An M8 inductive switch stands upright at each end of a gripper and must be held without damage to its thread. This is the inner half of its holder. Distances in mm, measured outward from the mounting face on the housing.

- Mounting face: a shallow pocket, 26 wide and 11.5 high, with two M2.5 threads at 8 either side of the middle.
- Down the middle of the pocket runs a rounded flute, about 5.5 wide at the face and 1 deep.
- The switch's axis lies 4 out and runs parallel to the flute; barrel 7.79 to 7.97.
- The outer half meets this one on the plane of the axis. It is 22 wide and 11 high, and its two screws pass through to the housing. Its seat has a radius of 4 too, but is only 3.7 deep, so that it presses any barrel into this half before the two halves meet.
- Loads: the screws' clamping force and tugs on the cable.
- Two per gripper, 4,000 a year.

The switch's axis is 4 mm out and its radius is almost 4, so a flat-backed holder would have no wall behind it. The flute gives the room: I add a rounded nose on the back, 5 wide and 0.85 high, which reaches into it and keeps a wall there.

With 4,000 a year, moulding in PA6-GF30 pays, and the plastic spares the switch's thread. The block is 22 x 11 at the joint and 4 thick. Its sides taper by 0.6 degrees toward the back, for draft.

The seat is a half round of radius 4, in which even the largest barrel lies freely. Two 2.9 holes, 16 apart, let the M2.5 screws through to the housing. Seat and holes all open toward the joint, so one core forms them.

The part in CadQuery (millimetres):

```python
"""Sensor clamp base. Its back lies on z = 0; the switch runs along Y."""

import cadquery as cq

SENSOR_GRIP_D = 8
CLAMP_WIDTH = 22
CLAMP_HEIGHT = 11
CLAMP_BASE_T = 4
CLAMP_NOSE_WIDTH = 5
CLAMP_NOSE = 0.85
DRAFT = 0.6
CLAMP_SCREW_YS = (-8, 8)
CLAMP_HOLE_D = 2.9


base = (
    cq.Workplane("XY", origin=(0, 0, CLAMP_BASE_T))
    .rect(CLAMP_WIDTH, CLAMP_HEIGHT)
    .extrude(-CLAMP_BASE_T - CLAMP_NOSE - 1, taper=DRAFT)
)

# The back's nose reaches into the flute and keeps a wall behind the switch
x = CLAMP_NOSE_WIDTH / 2
back = (
    cq.Workplane("XZ")
    .moveTo(-x, 0)
    .threePointArc((0, -CLAMP_NOSE), (x, 0))
    .lineTo(CLAMP_WIDTH, 0)
    .lineTo(0, -CLAMP_WIDTH)
    .lineTo(-CLAMP_WIDTH, 0)
    .close()
    .extrude(CLAMP_HEIGHT, both=True)
)
switch = (
    cq.Workplane("XZ")
    .center(0, CLAMP_BASE_T)
    .circle(SENSOR_GRIP_D / 2)
    .extrude(CLAMP_HEIGHT, both=True)
)
base = base.cut(back).cut(switch)

base = (
    base.faces(">Z")
    .workplane(origin=(0, 0, CLAMP_BASE_T))
    .pushPoints([(x, 0) for x in CLAMP_SCREW_YS])
    .hole(CLAMP_HOLE_D)
)

result = base
```
